Behind the door of a wooden model safe, a decorative frame and an upright bar close off the lock, and they need a support above and below, 40,000 a year in all. From the door's rear face and the lock's vertical centre line, the door offers two slots of 7.9 x 4 mm, 12 mm to each side and centred 56 mm from the dial's axis, and the frame and the bar each bring a tongue 15 mm wide and 4 mm thick, lying 33.5 to 37.5 mm and 37.5 to 41.5 mm back. The upper support also anchors a rubber band pulling up to 4 N close to the door, and everything must pass through an opening that ends 61 mm from the dial's axis, with no glue.

Two tongues arrive one behind the other, so a single notch can hold both. The support is a level plate of 4 mm birch plywood, laser-cut, and the same piece serves above and below.

Two 8 mm tabs press into the door's 7.9 mm slots. The plate is 41 mm wide and reaches 44 mm back, which is 2.5 mm past the bar.

From the rear edge a notch 14.9 mm wide runs in to 33.5 mm. Its floor stops the frame at the right depth, and its sides grip both 15 mm tongues. Rounded corners at the mouth lead them in. Each arm beside the notch is 13 mm wide, stiff enough to keep the grip.

The band simply loops round the plate near the door. Lying flat, the plate reaches 58 mm from the dial's axis and passes the opening with 3 mm to spare.

The model, in OpenSCAD:

```openscad
// Cage plate.

$fn = 96;

T = 4; // birch plywood, sanded and sorted to 3.8 to 4; joints grip on cut sizes, never on the thickness
FIT = 0.1; // a slot is this much shorter than its tab
LEAD_IN = 0.5; // and the tab's tip is rounded
PACK_DEPTH = 33.5;
CAGE_HALF = 20.5;
CAGE_DEPTH = 44;
CAGE_NOTCH = 15;
CAGE_TAB = 8;
CAGE_TABS = [-12, 12];

notch = (CAGE_NOTCH - FIT) / 2;
eps = 0.01;

function arc(centre, r, from, to, steps = $fn / 4) =
    [for (i = [0:steps])
        let (a = from + (to - from) * i / steps)
        centre + r * [cos(a), sin(a)]];

// plate outline, with the mouth of the notch rounded
module plate() {
    polygon(concat(
        [[CAGE_HALF, 0], [CAGE_HALF, CAGE_DEPTH]],
        arc([notch + LEAD_IN, CAGE_DEPTH - LEAD_IN], LEAD_IN, 90, 180),
        [[notch, PACK_DEPTH], [-notch, PACK_DEPTH]],
        arc([-notch - LEAD_IN, CAGE_DEPTH - LEAD_IN], LEAD_IN, 0, 90),
        [[-CAGE_HALF, CAGE_DEPTH], [-CAGE_HALF, 0]]
    ));
}

// tab outline, rounded at the tip and rooted in the plate
module tab() {
    hull() {
        for (side = [-1, 1])
            translate([side * (CAGE_TAB / 2 - LEAD_IN), -T + LEAD_IN])
                circle(r = LEAD_IN);
        translate([-CAGE_TAB / 2, -T / 2])
            square([CAGE_TAB, T / 2 + eps]);
    }
}

linear_extrude(height = T)
    union() {
        plate();
        for (x = CAGE_TABS)
            translate([x, 0])
                tab();
    }
```
